Please design the lower guide for a whiteboard marker that a small robot drags across a desk, nib down. The marker must slide freely up and down in it. Its nose is 13.5 mm across at most and its barrel 16 mm. When somebody lifts the robot, this guide has to catch the 12 g marker by the end of its barrel.

The guide lies on a flat plate with a 15.1 mm hole on the same centre. Three M3 screws come up through plate and guide into hexagonal posts, 4.7 mm across flats, which stand on the guide on a 23.5 mm circle, 120° apart. Dry indoor use; 3,000 a year.

The bore has to lie between nose and barrel. At 14.5 mm it gives the nose 1 mm of play and still leaves a 0.75 mm ledge all round under the 16 mm barrel. It is only 0.6 mm smaller than the hole in the plate below, so the ledge is backed almost to its edge.

The outside is a plain 30 mm circle. That covers the full foot of each post, whose corners reach 14.5 mm from the centre, and leaves 1.6 mm of material outside the 3.3 mm screw holes.

A flat ring with four holes needs only laser cutting, here from 3 mm acrylic. The thickness adds 3 mm to the screws' grip.

The model, in FreeCAD:

```python
"""Lower ring."""

import FreeCAD as App
import Part
from FreeCAD import Vector
from math import cos, radians, sin

SHEET = 3  # extruded acrylic to ISO 7823-2, 2.85 to 3.15
M3_HOLE = 3.3
MARKER_NOSE = 13.5
RING_D = 30
LOWER_BORE = MARKER_NOSE + 1
POST_CIRCLE = 23.5
POSTS = [(POST_CIRCLE / 2 * cos(radians(a)), POST_CIRCLE / 2 * sin(radians(a))) for a in (30, 150, 270)]

ring = Part.makeCylinder(RING_D / 2, SHEET)
bore = Part.makeCylinder(LOWER_BORE / 2, SHEET)
holes = [Part.makeCylinder(M3_HOLE / 2, SHEET, Vector(x, y, 0)) for x, y in POSTS]

result = ring.cut([bore] + holes)
Part.show(result)
```
